Two servo motors in a robot's forearm each drive a toothed belt, and this part holds one motor in its opening and lets the belt be tightened. The motor has an 80 mm square flange 8 mm thick, a 70 mm spigot 3 mm high and four holes for M5 screws on a 90 mm circle; centred on the same axis, the forearm has an opening 92 mm wide along the belt and, on the flat face round it, four M6 threads at ±56 mm along the belt and ±30 mm across. The belt drives with up to 330 N and pulls the motor sideways with about twice that, the place is dry under a cover, and 400 are needed a year.

The motor must slide along the belt and then stay put, so it needs a carrier that is clamped on the forearm's face. A flat plate does it: 138 x 92 x 6 mm, laser-cut from mild steel and blackened.

Four slots of 12.6 x 6.6 mm lie over the M6 threads, lengthwise along the belt. They give 3 mm of travel each way, enough to fit the belt slack and tension it. With 5 kN in each of the four M6 screws and a friction of 0.15, the plate holds 3 kN, over four times the belt's pull.

The motor's screws go into M5 threads in the plate itself, so motor and plate are joined on the bench and go in together. At 6 mm the plate gives those threads 1.2 diameters and takes the 3 mm spigot. The 70.3 mm bore is left as cut: belt tension sets the motor's place, not this fit.

The model, in CadQuery:

```python
"""Motor plate."""

import cadquery as cq

WRIST_MOTOR_SPIGOT, WRIST_MOTOR_PCD, WRIST_MOTOR_SCREW = 70, 90, 5
MOTOR_PLATE = (138, 92, 6)
MOTOR_PLATE_SCREWS = [(-56, -30), (-56, 30), (56, -30), (56, 30)]
MOTOR_PLATE_BORE = WRIST_MOTOR_SPIGOT + 0.3

plate = (
    cq.Workplane("XY")
    .box(*MOTOR_PLATE, centered=(True, True, False))
    .edges("|Z")
    .fillet(8)
)

result = (
    plate.faces(">Z")
    .workplane(origin=(0, 0, MOTOR_PLATE[2]))
    .hole(MOTOR_PLATE_BORE)
    .pushPoints(MOTOR_PLATE_SCREWS)
    .slot2D(12.6, 6.6)
    .cutThruAll()
    .faces(">Z")
    .workplane(origin=(0, 0, MOTOR_PLATE[2]))
    .polarArray(WRIST_MOTOR_PCD / 2, 45, 360, 4)
    .hole(WRIST_MOTOR_SCREW)
)
```
